Design the tail fin that pushes a robot fish along. It should look like a carp's forked tail and give a little at the tips.

It is held against the rear of the last tail link, which is 87 high there. Measured up from the link's lower edge, the flat seat runs from 13 to 80 and reaches 12 forward of the link's end. A strip clamps the fin onto it. The seat has three 3.4 mm holes, 6 forward of the end, at 20, 46.5 and 73.

The joint that swings the fin lies 68 ahead of the link's end. It can hold 0.5 N m, which is about 3.4 N at a point 80 behind the end. A blocked stroke triples that for half a second.

For the transport case, stay within 240 behind the link. Fresh water; five fins a year.

Rubber sheet would fold in the stroke, and metal would hang as dead weight at the far end. Polypropylene is about as heavy as water and springs back, so I cut the fin by laser from 1.5 mm sheet.

It reaches 160 behind the link and is about 107 high. The notch runs 77 forward from the tips, nearly half the length, which makes two lobes that can give.

At 3.4 N the root sees 3.4 x 80 = 272 N mm. Over the 65 mm clamped height that is 11 MPa. A blocked stroke would reach about 33 MPa, near the material's yield, so it may leave the fin bent. Three screws free it for replacement.

The tab is 65 high and stops 0.2 short of the seat's front edge. It has three 3.4 mm holes. How far the tips bend in the stroke still has to be tested.

The model, in build123d:

```python
"""Tail fin.

x runs forward from the axis of the joint that swings the fin, z up: the link's end is at x = -68, its lower edge at z = 23.
"""

from build123d import *

END_PLAY = 0.2  # between the tab and the seat's front edge
CLEAR = {1.6: 1.8, 2: 2.4, 3: 3.4, 4: 4.5}
FORK_HIGH = 102
WEDGE_REAR = -68
WEDGE_BOTTOM, WEDGE_FLOOR, WEDGE_TOP = 23, 37, 110
POST_REBATE = -56
TAIL_SCREWS = [(-62, 43), (-62, 69.5), (-62, 96)]
TAIL_T = 1.5
TAIL_EDGE = [(0, 43.5), (-28, 45), (-56, 48.5), (-90, 53), (-128, 52), (-160, 45)]  # upper lobe, from the middle of the root
TAIL_NOTCH = [TAIL_EDGE[-1], (-132, 41.5), (-106, 35), (-89, 21), (-83, 0)]

mid = (WEDGE_BOTTOM + WEDGE_TOP) / 2
upper, lower = ([[(WEDGE_REAR + x, mid + s * z) for x, z in edge] for edge in (TAIL_EDGE, TAIL_NOTCH)] for s in (1, -1))
tab = POST_REBATE - END_PLAY
with BuildPart() as part:
    with BuildSketch(Plane.XZ):
        with BuildLine():
            Spline(*upper[0])
            Spline(*upper[1], *lower[1][-2::-1])
            Spline(*lower[0])
            Polyline(lower[0][0], (WEDGE_REAR, WEDGE_FLOOR), (tab, WEDGE_FLOOR), (tab, FORK_HIGH), (WEDGE_REAR, FORK_HIGH), upper[0][0])
        make_face()
        with Locations(*TAIL_SCREWS):
            Circle(CLEAR[3] / 2, mode=Mode.SUBTRACT)
    extrude(amount=TAIL_T / 2, both=True)

result = part.part
```
